- Closes the opening over two tail servos in an aircraft's boom; opened for service with a screwdriver.
- The opening runs 111 mm along the boom's crown, from y 975 to 1086 behind the spinner's tip. Its sill lies 5 mm below the crown, with 6 mm corners. The hatch continues the boom's curved surface, whose crown drops about 4 mm over that length.
- Underneath is a frame whose ledge lies 2.85 mm below the outer surface. It carries foam tape, 3 mm wide and 2 mm thick.
- Six countersunk forming screws, 2 mm with 3.8 mm heads, enter the frame square to the surface: both sides, at y 990, 1031 and 1072, 2.2 mm above the sill.
- The tape needs about a quarter of its thickness in squeeze, however hard the screws are driven.
- Outdoors, rain and sun. 150 a year.

What matters here is an even squeeze on the tape, set by the part and not by the hand on the screwdriver.

The wall is 1.4 mm, which leaves 1.45 mm over the ledge. The 2 mm tape is thus pressed by 0.55 mm, 27 per cent. Round each screw a 4.4 mm boss reaches down to the full 2.85 mm and stops on the frame, so further tightening can't crush the tape or bow the panel.

Printing in nylon powder suits a doubly curved panel with six bosses that stand square to the local surface and so point in different directions; a mould would need side pulls for them. The outline is 0.2 mm smaller than the opening all round. Holes are 2.3 mm, countersunk to 3.9 mm and set 0.15 mm deep, so the heads lie just under the surface.

CAD program (CadQuery, mm):

```python
"""Tail hatch."""

import math
import cadquery as cq

SEAM = 0.2  # gap round a cover
HULL = [
    (46.5, 22.3, -22.3, 22.3, 0, 2, 2),
    (66, 28.5, -25.5, 29.5, 2, 2.1, 2.1),
    (102, 37.5, -31, 40, 6, 2.3, 2.5),
    (160, 46.5, -39, 52, 14, 2.6, 3.1),
    (230, 52.5, -44, 60, 25, 3, 3.9),
    (310, 56, -46, 65, 34, 3.6, 5),
    (410, 56, -44, 68, 37, 3.8, 5.6),
    (510, 54, -39, 63, 33, 3.6, 5.2),
    (630, 48, -32, 53, 26, 3.1, 3.9),
    (770, 40, -24, 42, 18, 2.8, 3),
    (910, 34, -18, 33, 12, 2.6, 2.6),
    (1010, 33, -16, 29, 9, 2.6, 2.5),
    (1105, 32, -14, 26, 8, 2.6, 2.4),
    (1190, 26, -8, 21, 7, 2.6, 2.4),
    (1250, 18, 4, 12, 8, 2.6, 2.4),
    (1300, 13, 6, 10, 8, 2.6, 2.4)]
KEEL = [(40, 0, 24), (102, 0, 26), (127, 11, 29), (160, 19, 32), (200, 19, 34), (250, 12, 33), (300, 4, 30), (345, 0, 28), (950, 0, 14),
        (992, 7, 15), (1032, 25, 17), (1066, 40, 18), (1094, 44, 18), (1124, 37, 17), (1154, 16, 15), (1186, 0, 13), (1300, 0, 12)]
HULL_WALL = 1.4
HULL_DRAFT = 1.6  # crown and belly fall away from the joint, so that the halves leave their tools
STATION_PITCH = 16
NOSE_Y = HULL[0][0]
TRIM_R = 6
TAIL_HATCH_Y, TAIL_HATCH_DEPTH = (975, 1086), 5
TAIL_HATCH_SCREW_Y = (990, 1031, 1072)
EDGE_SCREW_RISE, EDGE_BOSS = 2.2, (5, 8.6)  # above the hatch's sill; diameter and depth
LEDGE_DEPTH = (2.85, 4)


def sunk_hole(d, head_d, mouth_z, depth):
    """A hole with a 90 degree countersink, from its mouth inward."""
    return (
        cq.Workplane("XZ")
        .polyline([
            (0, mouth_z + 1),
            (head_d / 2 + 1, mouth_z + 1),
            (d / 2, mouth_z - (head_d - d) / 2),
            (d / 2, mouth_z - depth),
            (0, mouth_z - depth),
        ])
        .close()
        .revolve(360, (0, 0), (0, 1))
    )


def evenly(a, b, count):
    return [a + (b - a) * k / count for k in range(count + 1)]


def row_at(rows, t):
    """The row at t, on curves that pass through all rows without overshooting; straight beyond the ends."""
    rates = [[(v - u) / (b[0] - a[0]) for u, v in zip(a, b)] for a, b in zip(rows, rows[1:])]
    if not rows[0][0] < t < rows[-1][0]:
        end = 0 if t <= rows[0][0] else -1
        return [v + rate * (t - rows[end][0]) for v, rate in zip(rows[end], rates[end])][1:]
    slopes = [rates[0], *([2 * p * q / (p + q) if p * q > 0 else 0 for p, q in zip(a, b)] for a, b in zip(rates, rates[1:])), rates[-1]]
    k = sum(r[0] <= t for r in rows) - 1
    h = rows[k + 1][0] - rows[k][0]
    f = (t - rows[k][0]) / h
    return [(1 + 2 * f) * (1 - f) ** 2 * a + f * (1 - f) ** 2 * h * p + f * f * (3 - 2 * f) * b + f * f * (f - 1) * h * q
            for a, b, p, q in zip(rows[k], rows[k + 1], slopes[k], slopes[k + 1])][1:]


def faired(rows, t):
    """As row_at, eased like a lofting batten."""
    near = [[math.comb(8, k) / 256 * v for v in row_at(rows, t + 7 * (k - 4))] for k in range(9)]
    return [sum(column) for column in zip(*near)]


def hull_outline(y):
    """The left half of the section at y, from crown to keel, as (x, z)."""
    half, bottom, top, mid, above, below = faired(HULL, y)
    keel, keel_half = faired(KEEL, y)
    points = []
    for t in evenly(0, math.pi, 720):
        sin, cos = abs(math.sin(t)), math.cos(t)
        power, high = (above, top - mid) if cos > 0 else (below, mid - bottom)
        r = (sin ** power + abs(cos) ** power) ** (-1 / power)
        x = half * r * sin
        z = mid + high * r * cos - cos * x * math.tan(math.radians(HULL_DRAFT))
        points.append((x, z - keel * (1 - (x / keel_half) ** 2.4) ** 2 if cos < 0 and x < keel_half else z))
    return points


def hull_section(y, depth):
    """The whole section as two splines, depth under the surface; their points crowd toward the keel."""
    fine, count, points = hull_outline(y), 32, []
    run = [0]
    for a, b in zip(fine, fine[1:]):
        run.append(run[-1] + math.dist(a, b))
    for k, f in enumerate(evenly(0, 1, count)):
        s = run[-1] * (f + 0.66 * f * f * (1 - f))
        i = min(sum(r <= s for r in run), len(run) - 1) - 1
        (x, z), (u, v), h = fine[i], fine[i + 1], run[i + 1] - run[i]
        g = (s - run[i]) / h
        points.append(cq.Vector((x + (u - x) * g + depth * (v - z) / h) * (0 < k < count), y, z + (v - z) * g - depth * (u - x) / h))
    lean, first, last = math.tan(math.radians(HULL_DRAFT)), run[-1] / count, (points[-1] - points[-2]).Length
    parameters = [float(k) for k in range(count + 1)]
    down = cq.Edge.makeSpline(
        points,
        tangents=[cq.Vector(first, 0, -lean * first), cq.Vector(-last, 0, -lean * last)],
        parameters=parameters,
        scale=False,
    )
    up = cq.Edge.makeSpline(
        [cq.Vector(-p.x, p.y, p.z) for p in reversed(points)],
        tangents=[cq.Vector(-last, 0, lean * last), cq.Vector(first, 0, lean * first)],
        parameters=parameters,
        scale=False,
    )
    return cq.Wire.assembleEdges([down, up])


def stations(y0, y1):
    return [NOSE_Y + STATION_PITCH * k for k in range(math.floor((y0 - NOSE_Y) / STATION_PITCH) - 2, math.ceil((y1 - NOSE_Y) / STATION_PITCH) + 3)]


def hull(depth, y0, y1):
    """All that lies more than depth under the surface, from a little before y0 to a little behind y1."""
    return cq.Workplane(obj=cq.Solid.makeLoft([hull_section(y, depth) for y in stations(y0, y1)]))


def crown(y):
    return hull_outline(y)[0][1]


def half_width(y, z):
    fine = hull_outline(y)
    (x0, z0), (x1, z1) = next((a, b) for a, b in zip(fine, fine[1:]) if b[1] <= z)
    return x0 + (x1 - x0) * (z - z0) / (z1 - z0)


def on_side(y, z, side=1):
    """The tangent plane on the fuselage's side, z outward."""
    normal = (side * 2, half_width(y - 1, z) - half_width(y + 1, z), half_width(y, z - 1) - half_width(y, z + 1))
    return cq.Plane(origin=(side * half_width(y, z), y, z), normal=normal)


def hatch_opening(span, depth):
    """The space a hatch fills, a seam smaller than its opening all round."""
    (y0, y1), (z0, z1) = span, [crown(y) - depth for y in span]
    return (
        cq.Workplane("YZ")
        .polyline([(y0, z0), (y1, z1), (y1 + 15, z1 + 60), (y0, z0 + 60)])
        .close()
        .offset2D(-SEAM)
        .extrude(70, both=True)
        .edges("|X")
        .fillet(TRIM_R - SEAM)
    )


def edge_seats(stations_y, depth):
    """Where the screws along both edges of a hatch lie, outside its gasket."""
    return [cq.Location(on_side(y, crown(y) - depth + EDGE_SCREW_RISE, side)) for y in stations_y for side in (1, -1)]


span = TAIL_HATCH_Y
depth = TAIL_HATCH_DEPTH
screws = TAIL_HATCH_SCREW_Y

panel = hull(0, *span).intersect(hatch_opening(span, depth)).cut(hull(HULL_WALL, *span))

boss = cq.Workplane("XY", origin=(0, 0, -0.8)).circle((EDGE_BOSS[0] - 0.6) / 2).extrude(-(LEDGE_DEPTH[0] - 0.8))
hole = sunk_hole(2.3, 3.9, -0.15, 5)
seats = edge_seats(screws, depth)
for seat in seats:
    panel = panel.union(cq.Workplane(obj=boss.val().moved(seat)))
for seat in seats:
    panel = panel.cut(cq.Workplane(obj=hole.val().moved(seat)))

result = panel
```
